- Holds a loudspeaker behind the mouth of a talking figure, facing forward.
- Speaker: 0.9 kg, round flange 180 mm across and 4 mm thick, cone 138 mm. Four M4 clearance holes lie on a 164 mm circle, at 45 degrees to the horizontal.
- The speaker goes in from behind. Nobody can reach the front once the figure is closed.
- Support: two upright 40 mm square posts, centres 610 mm apart, with their front faces in one plane. The speaker sits midway, its flange in that same plane.
- Load: the speaker's weight and its own vibration. Damp air.
- 20 a year.

Speaker and post faces share a plane, so one flat plate does the job: 4 mm S235, laser cut, laid on the front of the posts and welded.

It is 610 mm long, which laps each post by 20 mm. The middle is 180 mm high to back the whole flange, and the plate tapers to 50 mm at the ends, where it only has to reach the posts. The 146 mm opening bares the whole cone and leaves 17 mm of steel above and below.

Nuts on the front would be out of reach, so the four holes are tapped M4. An M4 × 8 screw passes the 4 mm flange and fills the 4 mm plate, ending flush. Corners are rounded to 5 mm. The 9 N weight hardly loads the plate. Bare S235 rusts in damp air, so the plate is painted once it is welded on, with the four threads plugged.

The part in OpenSCAD (millimetres):

```openscad
// Baffle.

$fn = 192;

SPEAKER_HOLE = 146;
SPEAKER_PCD = 164;
TAPPED_PLATE = 4;
POST_X = 305;
BAFFLE_H = 180;
BAFFLE_END = 50;

module outline() {
    upper = [
        [POST_X, BAFFLE_END / 2],
        [BAFFLE_H / 4, BAFFLE_H / 2],
        [-BAFFLE_H / 4, BAFFLE_H / 2],
        [-POST_X, BAFFLE_END / 2]
    ];
    difference() {
        offset(r = 5) offset(delta = -5)
            polygon(concat(upper, [for (p = upper) -p]));
        circle(d = SPEAKER_HOLE);
        for (a = [45 : 90 : 315])  // tapped
            rotate(a) translate([SPEAKER_PCD / 2, 0]) circle(d = 4);
    }
}

module baffle() {
    linear_extrude(TAPPED_PLATE) outline();
}

baffle();
```
